In the front end of a servo motor, one piece must hold the front ball bearing in its seat and carry the holding brake behind it. Take the bearing's rear face as the datum. The outer ring is 80 mm across, and its seat runs on 1.5 mm behind the datum, ending in a rim 94 mm across, level with six bosses 15 mm wide. Through these come M6 screws from the front, on a 122 mm circle. The brake has a 67.94 mm pilot, 2 mm long, and six M5 threads on a 94 mm circle, midway between the M6 screws. A 50 mm ring on the shaft turns inside. The brake weighs 1.9 kg and holds 32 N m. The room is 172 mm across, and 2,000 are needed a year.

One steel disc does both jobs: S235, laser-cut, turned on both faces, drilled, tapped and zinc-plated. It is 138 mm across, enough to cover the bosses, and 7 mm thick, which gives the M6 screws more than one diameter of thread without nuts.

A spigot of 79.94 mm enters the bearing's seat. It is 1.7 mm high where the seat is 1.5 deep, so the plate stands 0.2 mm off the bosses and the screws' pull lands on the bearing ring.

The 68 mm bore centres the brake on its pilot and clears the turning ring by 9 mm all round. The M5 screws are countersunk from the bearing's side, because the plate nearly touches the rim of the bearing's seat there.

The brake's 32 N m puts 32 / 0.047 / 6 = 113 N on each M5 screw, which friction between plate and brake carries. The plate stands off the bosses, so the M6 screws hold it by friction on the bearing ring alone, at a mean radius of 37 mm: 32 / 0.037 = 865 N.

The M6 screws must not be tightened to their usual 10 N m. They pull 24 mm outside the middle of the ring's face, and the M5 screws, 13 mm outside the edge of the bore, keep the plate flat against the brake, so each M5 bears up to 24 / 13 = 1.85 times the pull of an M6. At 10 N m an M6 pulls with 10 / (0.2 x 0.006) = 8.3 kN, which puts 15 kN on an M5, more than it bears. At 2.5 N m, with thread lock, these are 2.1 and 3.8 kN, and M5 screws tightened to 5 N m hold with 5 kN. The bearing ring is then clamped with 12.5 kN, and at a friction of 0.12 that carries 1,500 N.

CAD program (FreeCAD, mm):

```python
"""Bearing retainer. z = 0 is the plate's front face, 1.7 mm behind the bearing's rear face, and z points to the brake."""

import math
import FreeCAD as App
import Part
from FreeCAD import Vector

CLEARANCE = {3: 3.4, 4: 4.5, 5: 5.5, 6: 6.6, 8: 9}
BRAKE_CIRCLE = 122
FRONT_BEARING = (40, 80, 18)
RETAINER_D, RETAINER_T, RETAINER_BORE = 138, 7, 68
RETAINER_SPIGOT = 1.7
BRAKE_SCREW_CIRCLE = 94


def section(corners):
    """Half a section through the axis, from (radius, z)."""
    points = [Vector(r, 0, z) for r, z in corners]
    return Part.Face(Part.makePolygon(points + points[:1]))


def polar(diameter, count, start=0):
    """Points evenly spaced on a circle at z = 0."""
    angles = [math.radians(start + i * 360 / count) for i in range(count)]
    return [Vector(diameter / 2 * math.cos(a), diameter / 2 * math.sin(a), 0) for a in angles]


RETAINER_LINE = [(FRONT_BEARING[1] / 2 - 0.53, -RETAINER_SPIGOT), (FRONT_BEARING[1] / 2 - 0.03, 0.5 - RETAINER_SPIGOT), (FRONT_BEARING[1] / 2 - 0.03, 0)]
RETAINER_BORE_LINE = [(RETAINER_BORE / 2 + 0.6, RETAINER_T), (RETAINER_BORE / 2, RETAINER_T - 0.6), (RETAINER_BORE / 2, 0.5 - RETAINER_SPIGOT), (RETAINER_BORE / 2 + 0.5, -RETAINER_SPIGOT)]
COUNTERSINK_D = 11.6

retainer = section([*RETAINER_LINE, (RETAINER_D / 2, 0), (RETAINER_D / 2, RETAINER_T), *RETAINER_BORE_LINE]).revolve(Vector(0, 0, 0), Vector(0, 0, 1), 360)
for point in polar(BRAKE_CIRCLE, 6, 30):
    retainer = retainer.cut(Part.makeCylinder(6 / 2, RETAINER_T, point))
for point in polar(BRAKE_SCREW_CIRCLE, 6):
    retainer = retainer.cut(Part.makeCylinder(CLEARANCE[5] / 2, RETAINER_T, point))
    # 90 degree countersink, open at the front face
    retainer = retainer.cut(Part.makeCone(COUNTERSINK_D / 2, 0, COUNTERSINK_D / 2, point))

result = retainer
Part.show(result)
```
